On the robot's nose a laser scanner sits between two level aluminium plates. We need the wall that holds the upper plate over the lower one.

The scanner's vertical axis is the datum. The scanner is 77 mm across and 38 mm high, and must see at least 200 degrees, centred ahead. The upper plate reaches from 45 mm ahead to 149 mm behind the axis. At their rear both plates are 166 mm wide. The faces of the plates are 44 mm apart. A bought M12 breather goes through the rear of the wall, 10 mm right of centre and 24 mm above the lower plate.

People lean on the upper plate's front edge with up to 150 N. The hood stands in rain and sun. 100 a year are needed.

Posts beside the scanner would cut its view, so all the support goes behind it. One strip of 2 mm 5052, 44 mm high, is folded into a U that is 158 mm wide and 118 mm deep.

Its sides end 25 mm behind the scanner's axis. The view is first blocked at their outer corners, 17.6 degrees behind square on each side, which leaves 215 degrees clear.

A lean of 150 N on the front edge acts 70 mm ahead of the sides and tries to lift the upper plate at the back: 150 × 70 ÷ 118 = 89 N. The rear wall's welds, 158 mm long at top and bottom, carry that easily, and the two sides keep the U from folding over.

The bends have an inside radius of 2 mm. The breather's 12.2 mm hole is laser-cut in the flat, so the part needs only two folds.

The part in CadQuery (millimetres):

```python
"""Hood wall. The scanner's axis stands at x = 0, y = 505; x points right, y ahead, and z = 0 is the top of the lower plate."""

import cadquery as cq

SKIN = 2
DECK_Z = 600
HOOD_BASE_T = 5
HOOD_GAP = 44
HOOD_WALL_X, HOOD_WALL_REAR, HOOD_WALL_FRONT = 79, 362, 480
HOOD_VENT = (10, HOOD_WALL_REAR, 629)

depth = HOOD_WALL_FRONT - HOOD_WALL_REAR
inside = (
    cq.Workplane("XY", origin=(0, HOOD_WALL_REAR + SKIN, 0))
    .box(2 * (HOOD_WALL_X - SKIN), depth - SKIN, HOOD_GAP, centered=(True, False, False))
    .edges("|Z and <Y")
    .fillet(SKIN)
)
vent = (
    cq.Workplane("XZ", origin=(HOOD_VENT[0], HOOD_VENT[1], HOOD_VENT[2] - DECK_Z - HOOD_BASE_T))
    .circle(12.2 / 2)
    .extrude(-SKIN)
)
wall = (
    cq.Workplane("XY", origin=(0, HOOD_WALL_REAR, 0))
    .box(2 * HOOD_WALL_X, depth, HOOD_GAP, centered=(True, False, False))
    .edges("|Z and <Y")
    .fillet(2 * SKIN)
    .cut(inside)
    .cut(vent)
)

result = wall
```
